To steer a loaded wheel unit, a gearmotor walks round a fixed toothed ring. Its pinion is to be designed.

Heights are from the shoulder of the gearmotor's upright shaft.

- The ring has 100 external teeth of module 6, 20°, between −1 and 59 mm. The shaft stands 360 mm from the ring's centre.
- The shaft has an ISO 14 spline, 8 × 42 × 48, up to 39.5 mm, with an M12 thread in its end. The spline centres on its flanks and measures 47.6 mm over its teeth.
- A washer, 56 mm in diameter and 6 mm thick, and an M12 cap screw with a 12 mm head hold the pinion down.
- A fixed plate passes over it at 68 mm.
- Peak torque is 1,440 N m in either direction, at up to 7.5 rpm.
- It is greased and under a hood, whose lid lies over it at 61 mm, but dust gets in.
- 80 a year are needed.

The centre distance of 360 mm with 100 teeth of module 6 calls for 20 teeth on a 120 mm pitch circle. The peak torque then puts 24 kN on a tooth. Over a 58 mm face the contact pressure comes to about 960 MPa, too much for unhardened flanks, so the pinion is 16MnCr5, case hardened. Bending at the root is only about 190 MPa.

The face runs from 0 to 58 mm, inside the ring's teeth at both ends. A washer and screw on top would reach 76 mm and strike the hood's lid at 61. I sink them into a recess 62 mm wide and 18 mm deep, where they end flush, 3 mm below the lid. The recess still leaves 21.5 mm of steel under the teeth, and 40 mm of hub for the broached spline, which presses at about 73 MPa.

The teeth are hobbed with 0.3 mm of backlash allowance. At 7.5 rpm noise and dynamic load don't matter, so the flanks stay as hobbed and only the face that seats on the shaft is ground.

The part in build123d (millimetres):

```python
"""Steering pinion."""

import math
from build123d import *

GEAR_M = 6
PINION_TEETH = 20
BACKLASH = 0.3
SPLINE_TEETH, SPLINE_BORE, SPLINE_D, SPLINE_W = 8, 42, 48, 8  # ISO 14, medium series, 8 x 42 x 48, centred on its flanks
PINION_W = 58
PINION_SINK = 18
PINION_SINK_D = 62
CUT = Mode.SUBTRACT


def polar(r, angle):
    return r * math.cos(math.radians(angle)), r * math.sin(math.radians(angle))


def outline(points, plane=Plane.XY):
    """A closed sketch through points; a third number rounds that corner."""
    with BuildSketch(plane, mode=Mode.PRIVATE) as sketch:
        flat = [p[:2] for p in points]
        clockwise = sum(a[0] * b[1] - a[1] * b[0] for a, b in zip(flat, flat[1:] + flat[:1])) < 0
        Polygon(*(flat[::-1] if clockwise else flat), align=None)
        for x, y, r in (p for p in points if len(p) == 3):
            fillet(sketch.vertices().sort_by_distance((x, y))[0], r)
    return sketch.sketch


def turned(points, mode=Mode.ADD):
    """Revolves a half section of (radius, z) about z."""
    revolve(outline(points, Plane.XZ), Axis.Z, mode=mode)


def teeth(module, count, backlash):
    """Involute gear of 20 degrees, with a tooth on +x."""
    pitch_r, alpha, fillet_r = module * count / 2, math.radians(20), 0.47 * module
    base_r, tip_r, root_r = pitch_r * math.cos(alpha), pitch_r + module, pitch_r - 1.25 * module

    def on_flank(r):
        roll = math.acos(base_r / r)
        return polar(r, math.degrees((math.pi * module / 2 - backlash) / (2 * pitch_r) + math.tan(alpha) - alpha - math.tan(roll) + roll))

    low = max(base_r, root_r)
    with BuildLine(mode=Mode.PRIVATE) as tooth:
        foot, crest = on_flank(low), on_flank(tip_r)
        ThreePointArc(foot, on_flank((low + tip_r) / 2 - module / 8), crest)
        if low > root_r:  # the hob's tip rounds the root
            angle = math.degrees(math.asin((foot[1] + fillet_r) / (root_r + fillet_r)))
            neck = Line(foot, (polar(root_r + fillet_r, angle)[0], foot[1]))
            foot = polar(root_r, angle)
            TangentArc(neck @ 1, foot, tangent=(-1, 0))
        mirror(tooth.edges(), about=Plane.XZ)
        ThreePointArc(crest, (tip_r, 0), (crest[0], -crest[1]))
        Line(foot, Vector(foot[0], -foot[1]).rotate(Axis.Z, 360 / count))
    with BuildSketch(mode=Mode.PRIVATE) as sketch:
        make_face([Rot(0, 0, 360 * k / count) * edge for k in range(count) for edge in tooth.edges()])
    return sketch.sketch


def spline(core, tip, width, radius=0):
    with BuildSketch(mode=Mode.PRIVATE) as sketch:
        Circle(core / 2)
        with PolarLocations(tip / 2, SPLINE_TEETH):
            Rectangle(tip / 2, width)
        Circle(tip / 2, mode=Mode.INTERSECT)
        if radius:
            fillet([v for v in sketch.vertices() if math.hypot(v.X, v.Y) < core / 2 + 0.1], radius)
    return sketch.sketch


def hub_spline():
    return spline(SPLINE_BORE, SPLINE_D, SPLINE_W)


def raised(sketch, z0, z1, mode=Mode.ADD):
    extrude(Pos(0, 0, z0) * sketch, z1 - z0, dir=(0, 0, 1), mode=mode)


with BuildPart() as pinion:
    raised(teeth(GEAR_M, PINION_TEETH, backlash=BACKLASH), 0, PINION_W)
    turned([(0, PINION_W), (PINION_SINK_D / 2, PINION_W), (PINION_SINK_D / 2, PINION_W - PINION_SINK, 1), (0, PINION_W - PINION_SINK)], CUT)
    raised(hub_spline(), 0, PINION_W, CUT)

result = pinion.part
```
